Both ends of a magnet rotor need a cover that keeps the magnets from creeping along the shaft and gives access for balancing. The steel shaft's seat is 45.05 mm across. The magnets lie between 46 and 52 mm from the axis, with neighbouring poles opposed, and the rotor turns at up to 3,000 rpm inside a 106 mm bore at around 100 °C. Eight 10 mm balancing holes run through the core on a 66 mm circle, 45 degrees apart, and are filled with putty from the ends. There are 12,000 to make each year.

The plate lies close to the ends of opposed magnets, so a magnetic steel would short part of their flux. Stainless 304 does not.

It is a flat disc, 2.5 mm thick and 102 mm across. That covers 5 of the magnets' 6 mm and leaves 2 mm to the surrounding bore. The eight 10 mm holes continue those in the core, so the putty can go in from outside and the jig can clock the plate by them.

The centre is bored to 45 mm for 0.05 mm of interference. Stainless grows more than the shaft, by about 45 × 0.000005 × 80 = 0.018 mm when hot, so the plate still grips. Blanking alone would not hold such a fit: the disc is stamped with an undersize hole, which is then bored.

The model, in CadQuery:

```python
"""End plate."""

import cadquery as cq

POLES = 8
CORE_BORE = 45
END_PLATE_D, END_PLATE_T = 102, 2.5
BALANCE_PCD, BALANCE_D = 66, 10  # a hole under each pole runs through core and plates: the jig clocks them by it, and 15 mm of putty in it gives 78 g mm

result = (
    cq.Workplane("XY")
    .circle(END_PLATE_D / 2)
    .circle(CORE_BORE / 2)
    .extrude(END_PLATE_T)
    .cut(
        cq.Workplane("XY")
        .polarArray(BALANCE_PCD / 2, 0, 360, POLES)
        .circle(BALANCE_D / 2)
        .extrude(END_PLATE_T)
    )
)
```
